On a six-wheeled delivery robot, four wheels steer. Each needs a block that grips the hub motor's fixed axle and turns about a vertical axis. Origin: the crossing of both axes, with x outboard.

1. The axle is 16 mm across and reaches from x = 26 in to x = -10. It has a flat at y = 6.5.
2. A clamp plate, 43 × 41 × 8 mm, presses on that flat. It is centred at x = 4.5, with four M6 screws at ±15.5 along x and ±14 along z.
3. Two 12 mm kingpins enter from above and below and end 23 mm from the origin. A 5 × 30 mm spring pin along x crosses each at z = ±30.
4. Bearing inner rings, 17.1 mm outside, face the block at z = ±37. The fixed jaws start at ±37.5.
5. A fixed spine, 35 mm wide, stands at x = -37.5 from z = -18 to 22. From there it leans toward the block, to x = -29 at the upper jaw and x = -27 at the lower. The block must turn 55° each way before meeting it.
6. The wheel puts 343 N on at x = 55, and 9 N m about the axle. The steering servo turns the upper kingpin with up to 20 N m.

Wet and salty use; 200 a year.

Axle, clamp threads and kingpins all meet in a small block, so I choose 7075 for its strong threads. It starts as a turned barrel, 76 mm in diameter and 51 mm long, then is milled and anodised.

The kingpin bore is reamed straight through in one pass, which puts both pins in line. Flats at z = ±36 clear the jaws. Bosses 16 mm wide rise to ±36.9, so they touch only the bearings' inner rings, with 0.1 mm of play each. The servo's 20 N m enters through the upper spring pin, which bears on 9 mm of the block on each side of the kingpin, 21 mm apart: 950 N on 5 × 9 mm is 21 MPa on average, little for 7075.

The inboard end is chamfered 15 × 12 mm. On the solid side that leaves a corner 39.3 mm from the steering axis, which reaches the spine at 58°; on the other side the clamp's pocket removes it. Where the spine leans in, above and below, the round barrel has already fallen away from it.

The clamp's pocket has its floor at y = 4, 2.5 mm below the axle's flat, so the plate always bears on the axle. Its screws pass on both sides of the kingpin bore. A blind 20 mm hole, 38 mm deep, takes weight out of the solid side.

The model, in FreeCAD:

```python
"""Knuckle."""

import FreeCAD as App
import Part
from FreeCAD import Vector

MILL_R = 6.5
LEAD_IN = 0.4
BARREL_D, BARREL_IN, BARREL_OUT, BARREL_CHAMFER = 76, 25, 26, (15, 12)
JAW = 37
KINGPIN_D = 12
KINGPIN_IN = 14
CROSS_PIN_D = 5
KNUCKLE_END = JAW - 0.1
AXLE_D = 16
AXLE_L = 36
AXLE_FLAT = 6.5
CLAMP = (43, 41, 8)
CLAMP_GAP = 2.5
CLAMP_SCREWS = [(x, z) for x in (-15.5, 15.5) for z in (-14, 14)]  # on both sides of the kingpins' bore
PITCH = {3: 0.5, 4: 0.7, 5: 0.8, 6: 1, 8: 1, 12: 1.5, 16: 1.5, 20: 1, 22: 1.5}
CLAMP_X, CLAMP_FLOOR, CROSS_PIN_Z = BARREL_OUT - CLAMP[0] / 2, AXLE_FLAT - CLAMP_GAP, JAW - KINGPIN_IN / 2
X, Y, Z = Vector(1, 0, 0), Vector(0, 1, 0), Vector(0, 0, 1)


def rod(d, z0, z1):
    return Part.makeCylinder(d / 2, z1 - z0, Vector(0, 0, z0))


def holes(shape, points, way, d, depth, lead_in=0.0):
    """Holes from points on a face that looks along way."""
    for point in points:
        shape = shape.cut(Part.makeCylinder(d / 2, depth, point, way * -1))
        if lead_in:
            shape = shape.cut(Part.makeCone(d / 2 + lead_in, d / 2, lead_in, point, way * -1))
    return shape


def tapped(shape, points, way, d, depth):
    """Blind threads, drilled three pitches deeper."""
    shape = holes(shape, points, way, d, depth)
    return holes(shape, points, way, d - PITCH[d], depth + 3 * PITCH[d])


def clamp_seat(width):
    """The step that takes the axle clamp, open toward the wheel (x, z)."""
    seat = Part.makeBox(70, BARREL_D, width, Vector(BARREL_OUT - CLAMP[0] - 0.5, CLAMP_FLOOR, -width / 2))
    return seat.makeFillet(MILL_R, [e for e in seat.Edges if e.BoundBox.YLength > BARREL_D - 1])


def axle_seat(shape, width):
    shape = holes(shape, [Vector(BARREL_OUT, 0, 0)], X, AXLE_D, AXLE_L + 1, LEAD_IN)
    shape = shape.cut(clamp_seat(width))
    return tapped(shape, [Vector(CLAMP_X + x, CLAMP_FLOOR, z) for x, z in CLAMP_SCREWS], Y, 6, 12)


BARREL = [(-BARREL_IN, BARREL_D / 2 - BARREL_CHAMFER[1]), (BARREL_CHAMFER[0] - BARREL_IN, BARREL_D / 2), (BARREL_OUT - 1, BARREL_D / 2), (BARREL_OUT, BARREL_D / 2 - 1)]  # x, r
LIGHTENING, BOSS_D = (-23, 20, 38), 16  # y, diameter, depth; the boss bears on the inner ring only


def make_knuckle():
    points = [Vector(x, r, 0) for x, r in [(-BARREL_IN, 0), (BARREL_OUT, 0), *BARREL[::-1], (-BARREL_IN, 0)]]
    knuckle = Part.Face(Part.makePolygon(points)).revolve(Vector(0, 0, 0), X, 360)
    knuckle = knuckle.common(Part.makeBox(
        BARREL_D, BARREL_D + 2, 2 * (JAW - 1), Vector(-BARREL_D / 2, -BARREL_D / 2 - 1, 1 - JAW)))
    knuckle = knuckle.fuse(rod(BOSS_D, -KNUCKLE_END, KNUCKLE_END)).removeSplitter()
    for s in (-1, 1):
        knuckle = holes(knuckle, [Vector(0, 0, s * KNUCKLE_END)], Z * s, KINGPIN_D, KNUCKLE_END, LEAD_IN)
    cross_pins = [Vector(BARREL_OUT, 0, s * CROSS_PIN_Z) for s in (-1, 1)]
    knuckle = holes(knuckle, cross_pins, X, CROSS_PIN_D, BARREL_OUT + BARREL_IN)
    knuckle = holes(knuckle, cross_pins, X, 8, 9)
    knuckle = holes(knuckle, [Vector(BARREL_OUT, LIGHTENING[0], 0)], X, *LIGHTENING[1:])
    return axle_seat(knuckle, CLAMP[1] + 1).removeSplitter()


result = make_knuckle()
Part.show(result)
```
